Design the piece that joins a wheel rim to a gearmotor shaft on a classroom car. Zero is the outboard face of the rim's spokes; plus is outboard.

**Shaft:** 3 mm, 2.5 mm over its flat. The flat runs from -5.5 to the end at +2.5. The gearbox's boss ends at -6.7.

**Rim:** the web is 3 mm thick with a 7 mm square hole in the middle, widening to 7.1 mm outboard. Round the hole is a disc, 20 mm across and 0.7 mm high. Four 4.2 mm holes lie on a 25 mm circle. The surrounding ring has a 31.4 mm bore and stands 2.7 mm high. M4 x 10 screws come from inboard; their 7 mm nuts must clear that ring.

It transmits 0.1 N m both ways and centres the rim. Pupils push the wheel on and pull it off by hand, but 3 N of scrub must not move it. Annual need: 20,000.

The torque decides the depth of the bore. On the shaft's flat, 0.1 N m becomes about 134 N. Over the 2.5 mm of shaft outboard of the spokes that would be 48 MPa, too much for ABS. So a spigot runs through the rim to -6.2, covers the whole 8 mm flat and brings the average down to 15 MPa. At about 6.75 mm it also centres the rim in its square hole.

The bore is 3.1 mm, easy to start on the shaft. Half way along the flat, two crush ribs 1.2 mm long bite 0.1 mm and press the shaft on its flat. By hand sum that takes about 30 N to push on. A relief slot stops 1 mm short of the spigot's outside, which stays a closed ring.

The plate is a diamond 31 mm long that narrows toward the bolts, recessed 0.8 mm over the rim's disc. At 2.8 mm thick it lifts the nuts 0.1 mm above the ring.

It is moulded in ABS; two pins meet at the ribs, so nothing is undercut.

CAD program (build123d, mm):

```python
"""Hub plate. Its bolts lie along x; z = 0 is the face that seats on the spokes."""

from math import radians, tan
from build123d import *

TRACK = 114
MOTOR_FACE = 51  # from the car's middle
SHAFT_D, SHAFT_FLAT, SHAFT_L, FLAT_L = 3, 2.5, 10, 8
BOSS_H = 0.8
DRAFT = 1
WEB_T = 3
DISC_D = 20
RIM_HOLE = 7
BOLT_CIRCLE, BOLT_HOLE = 25, 4.2
HUB_L, HUB_W, HUB_TIP_W, HUB_T = 31, 15.8, 5, 2.8
HUB_SIDE_R, HUB_TIP_R, HUB_EDGE_R = 5, 2.6, 0.4
HUB_PLAY, HUB_RECESS, LEAD_IN = 0.25, 0.8, 0.4
BORE_PLAY, BOSS_GAP = 0.1, 0.5  # round the shaft, and from the gearbox's boss
HUB_GRIP, GRIP_R, GRIP_L, GRIP_RAMP, GRIP_ANGLE = 0.1, 0.2, 1.2, 0.8, 45
GEARBOX_Z = MOTOR_FACE - TRACK / 2 - WEB_T / 2  # the gearbox's face, from the hub plate's seat
GRIP_TO = GEARBOX_Z + SHAFT_L - (FLAT_L - GRIP_L) / 2
RELIEF_W, RELIEF_TO = 1, 2.3
UP = (Align.CENTER, Align.CENTER, Align.MIN)
DOWN = (Align.CENTER, Align.CENTER, Align.MAX)

spigot, slope = (RIM_HOLE - HUB_PLAY) / 2, tan(radians(DRAFT))
nose, shoulder = GEARBOX_Z + BOSS_H + BOSS_GAP, GEARBOX_Z + SHAFT_L - FLAT_L
bore = (SHAFT_D + BORE_PLAY) / 2
with BuildPart() as hub:
    with BuildSketch() as diamond:
        Polygon((HUB_L / 2, -HUB_TIP_W / 2), (HUB_L / 2, HUB_TIP_W / 2), (0, HUB_W / 2), (-HUB_L / 2, HUB_TIP_W / 2), (-HUB_L / 2, -HUB_TIP_W / 2), (0, -HUB_W / 2), align=None)
        fillet(diamond.vertices().filter_by(lambda v: abs(v.X) < 1), HUB_SIDE_R)
        fillet(diamond.vertices().filter_by(lambda v: abs(v.X) > HUB_L / 2 - 0.1), HUB_TIP_R)
    extrude(amount=HUB_T)
    fillet(hub.edges().group_by(Axis.Z)[-1], HUB_EDGE_R)
    Cone(DISC_D / 2 + HUB_PLAY, DISC_D / 2, HUB_RECESS, align=UP, mode=Mode.SUBTRACT)  # clears the rim's disc
    with Locations((0, 0, nose)):  # the spigot centres the rim and covers the whole flat of the shaft
        Cone(spigot + (nose + WEB_T) * slope, spigot + (WEB_T + HUB_RECESS) * slope, HUB_RECESS - nose, align=UP)
    chamfer(hub.edges().group_by(Axis.Z)[0], LEAD_IN)
    with BuildSketch(Plane.XZ):  # bore for the 3 mm N20 shaft, with its mouth
        Polygon((0, nose), (bore + LEAD_IN, nose), (bore, shoulder), (bore, HUB_T), (0, HUB_T), align=None)
    revolve(axis=Axis.Z, mode=Mode.SUBTRACT)
    with Locations((SHAFT_D / 2 - SHAFT_FLAT, 0, shoulder)):  # its flat stops on the end of the shaft's
        Box(SHAFT_D / 3, SHAFT_D, HUB_T - shoulder, align=(Align.MAX, Align.CENTER, Align.MIN))
    with Locations((0, 0, nose)):  # the relief slot leaves the spigot a closed ring, which carries the torque
        Box(RELIEF_TO, RELIEF_W, HUB_T - nose, align=(Align.MIN, Align.CENTER, Align.MIN), mode=Mode.SUBTRACT)
    with Locations((0, 0, GRIP_TO - GRIP_L)), PolarLocations(SHAFT_D / 2 - HUB_GRIP + GRIP_R, 2, -GRIP_ANGLE, 2 * GRIP_ANGLE, endpoint=True):
        Cylinder(GRIP_R, GRIP_L, align=UP)
        Cone(0, GRIP_R, GRIP_RAMP, align=DOWN)
    with GridLocations(BOLT_CIRCLE, 0, 2, 1):
        Hole(BOLT_HOLE / 2)

result = hub.part
```
